Behind each knob of a gas barbecue sits a bright ring that shows the cook the settings: off at the top, full at the left, low at the bottom. It lies on the control panel, and an 8 mm hole at its centre lets a 6 mm valve shaft through. Two M3 screws, 12.5 mm above and below the shaft, clamp it together with the panel and the valve. The knob is 48 mm across; its rim stands 5.2 mm off the panel and comes down to 2.2 mm when it is pushed. The marks must stay readable round the knob after years of rain and wiping. Each grill has three, so 150,000 are needed a year.

The marks have to lie outside the knob, yet the pushed knob comes down to 2.2 mm. So the ring is a shallow dish, 57 mm across. Its floor lies flat on the panel out to a radius of about 23 mm, and its rim rises 2.2 mm outside the knob. The pushed knob dips into the dish without touching it, and the rim stays in view.

It is 0.5 mm DC01 steel, blanked, formed, trimmed and pierced, then chromed against rain and for brightness. At this volume a forming punch that also coins the marks saves a printing step, and coined marks can't be wiped off. Three ticks, 1 mm wide and 0.15 mm deep, stand at the top, left and bottom. Their depth is 0.3 of the thickness, so the back stays sound.

The floor has the 8 mm shaft hole and two 3.4 mm screw holes, which also keep the ring from turning. They would take it upside down as well, with the full mark at the right, so whoever fits it must set the single side tick to the left.

CAD program (FreeCAD, mm):

```python
"""Bezel."""

import FreeCAD as App
import Part
from FreeCAD import Vector
from math import atan2, tan

M3 = 3.4
BEZEL_D = 57
BEZEL_T = 0.5
TICK = (1, 4, 0.15)
CAP_SCREW = 12.5
HIGH = 90
LOW = 180


def bezel_form():
    r = BEZEL_D / 2
    foot, shoulder, rise = r - 5.5, r - 2.5, 2.2
    # The upper skin's corners sit inward of the lower skin's, for an even thickness
    shift = BEZEL_T * tan(atan2(rise, shoulder - foot) / 2)
    points = [
        (0, 0),
        (foot, 0),
        (shoulder, rise),
        (r, rise),
        (r, rise + BEZEL_T),
        (shoulder - shift, rise + BEZEL_T),
        (foot - shift, BEZEL_T),
        (0, BEZEL_T),
        (0, 0),
    ]
    profile = Part.Face(Part.makePolygon([Vector(x, 0, z) for x, z in points]))
    form = profile.revolve(Vector(0, 0, 0), Vector(0, 0, 1), 360)
    # Bends: (radius of the circular edge, fillet radius)
    bends = [
        (foot, 1.5 + BEZEL_T),
        (foot - shift, 1.5),
        (shoulder, 1),
        (shoulder - shift, 1 + BEZEL_T),
    ]
    for edge_r, bend_r in bends:
        edges = [
            e for e in form.Edges
            if isinstance(e.Curve, Part.Circle) and abs(e.Curve.Radius - edge_r) < 1e-4
        ]
        form = form.makeFillet(bend_r, edges)
    return form


bezel = bezel_form()

# Ticks, open at the rim
width, length, depth = TICK
top = 2.2 + BEZEL_T
tick = Part.makeBox(
    width, 2 * length, 2 * depth,
    Vector(-width / 2, BEZEL_D / 2 - length, top - depth),
)
for angle in (0, HIGH, LOW):
    bezel = bezel.cut(tick.rotated(Vector(0, 0, 0), Vector(0, 0, 1), angle))

# Valve holes
bezel = bezel.cut(Part.makeCylinder(8 / 2, 8, Vector(0, 0, -4)))
for y in (-CAP_SCREW, CAP_SCREW):
    bezel = bezel.cut(Part.makeCylinder(M3 / 2, 8, Vector(0, y, -4)))

result = bezel
Part.show(result)
```
